One flat piece bridges two bodies at four places in a desktop arm: twice on the forearm, once at the claw and once under the base. Datum: its middle, with x along the bridge and y across, in mm.

- First body: M2 at y ±8, at x -16 (forearm and base) or x -8 (claw).
- Second body: M2 at x 8 and 16, y ±8, as needed.
- The second body has round seats at those points, at least 1 deep: 3.7 across on the forearm, where two are used, and 4.0 at the claw and the foot, where all four are.
- On the forearm and at the claw, both bodies' faces lie in one plane. Under the base, the first body lies on the plate's other side, 4 above the second's face; round its two M2 points, bosses 5.4 across come down 2. Their screws enter from below, where there is room for the heads.
- Under the base it lies in a gap 25.6 wide and 4 high.
- On the forearm, a cable tie 2.5 wide and 1 thick holds the leads to one plate. It passes through the middle and at x -15.5.
- On the forearm, the folded upper arm comes up to a line from x -19.5, y 9.8 to x -15.8, y 12.5, or to its mirror image.
- Worst load: a stalled claw pushes 17 N on a finger, 58 mm from the middle.
- Classroom use; 2,000 a year.

17 N at 58 mm bends the plate with 1.0 N m. The gap allows 4 mm of thickness, so I use all of it, at 39 × 25 mm. The weakest section is the middle, through the cable window and two nut pockets. Its section modulus is about 19 mm³, which gives 52 MPa. ABS would yield there, but glass-filled nylon holds. The mould is gated at one end, so the fibres run along the bridge.

Four hollow dowels on the flat face, 3.72 mm across and 1 mm high, locate the second body, and the screws pass through them. They are snug in the 3.7 mm seats, where only two engage, and loose in the 4.0 mm seats, where four must enter together.

On the other face, pockets leave 2 mm under each screw head, so the 1.6 mm heads stay below the surface. Under the base, the two corner pockets at x -16 take the bosses instead, and the heads of those two screws stand 1.6 mm proud of the flat face.

The part in CadQuery (millimetres):

```python
"""Link plate."""

import math

import cadquery as cq

PITCH = 8
M2_HOLE = 2.2
NUT_POCKET = 4.15
SEAT = 2  # plastic under a screw's head or a nut
WINDOW = 8  # the kit's square cable window; this plate's is 0.5 smaller
FRAME_HALF = 12.5
PLATE_L, PLATE_T, PLATE_CORNER_X, PLATE_CORNER_Y = 39, 4, 6, 4.5
DOWEL_D, DOWEL_H, DOWEL_GRIP = 3.7, 1, 0.02
PLATE_SLOT_X, PLATE_SLOT = 15.5, (2.4, 4.5)


def mirrored(points):
    """A closed outline from its half above the X axis."""
    return [*points, *[(x, -y) for x, y in reversed(points)]]


def rounded(length, width, radius):
    """A rectangle with rounded corners."""
    return cq.Sketch().rect(length, width).vertices().fillet(radius).reset()


rows = [(k * PITCH, y) for k in range(-2, 3) for y in (PITCH, -PITCH)]
pockets = [p for p in rows if abs(p[0]) < 2 * PITCH] + [(PITCH, 0), (-PITCH, 0)]
end, edge = PLATE_L / 2, FRAME_HALF
nut_r = NUT_POCKET / math.sqrt(3)
nut_angles = [math.radians(30 + 60 * k) for k in range(7)]
nut = cq.Sketch().polygon([(nut_r * math.cos(a), nut_r * math.sin(a)) for a in nut_angles])
bottom = cq.Workplane("XY")
top = cq.Workplane("XY", origin=(0, 0, PLATE_T))

plate = (
    cq.Workplane("XY")
    .polyline(mirrored([(end, edge - PLATE_CORNER_Y), (end - PLATE_CORNER_X, edge), (PLATE_CORNER_X - end, edge), (-end, edge - PLATE_CORNER_Y)]))
    .close()
    .extrude(PLATE_T, taper=1)
)
plate = (
    plate.copyWorkplane(top)
    .pushPoints(pockets)
    .placeSketch(nut)
    .cutBlind(SEAT - PLATE_T, taper=1)
    .copyWorkplane(top)
    .rarray(4 * PITCH + 2, 2 * PITCH + 4, 2, 2)  # open corners for the outer screws
    .placeSketch(rounded(10.6, 9.6, 2))
    .cutBlind(SEAT - PLATE_T, taper=1)
    .copyWorkplane(top)
    .rarray(PITCH, 2 * PITCH, 2, 2)
    .placeSketch(rounded(1.6, 6, 0.4))
    .cutBlind(SEAT - PLATE_T, taper=1)
    .copyWorkplane(top)
    .rarray(3.7 * PITCH, 1, 2, 1)
    .placeSketch(rounded(6.4, 7.4, 1))
    .cutBlind(SEAT - PLATE_T, taper=1)
)
# round field about the window
plate = plate.copyWorkplane(top).circle(5.1).cutBlind(-0.8, taper=10)
# four hollow dowels locate the second body
plate = (
    plate.copyWorkplane(bottom)
    .pushPoints([p for p in rows if p[0] > 0])
    .circle((DOWEL_D + DOWEL_GRIP) / 2)
    .extrude(-DOWEL_H, taper=1)
    .faces("<Z")
    .edges()
    .chamfer(0.2)
)
plate = plate.copyWorkplane(top).pushPoints([*rows, (PITCH, 0), (-PITCH, 0)]).hole(M2_HOLE)
plate = (
    plate.copyWorkplane(top)
    .placeSketch(rounded(WINDOW - 0.5, WINDOW - 0.5, 1))
    .cutBlind(-PLATE_T, taper=1)
    .copyWorkplane(top)
    .rarray(2 * PLATE_SLOT_X, 1, 2, 1)
    .rect(*PLATE_SLOT)
    .cutBlind(-PLATE_T, taper=1)
)

result = plate
```
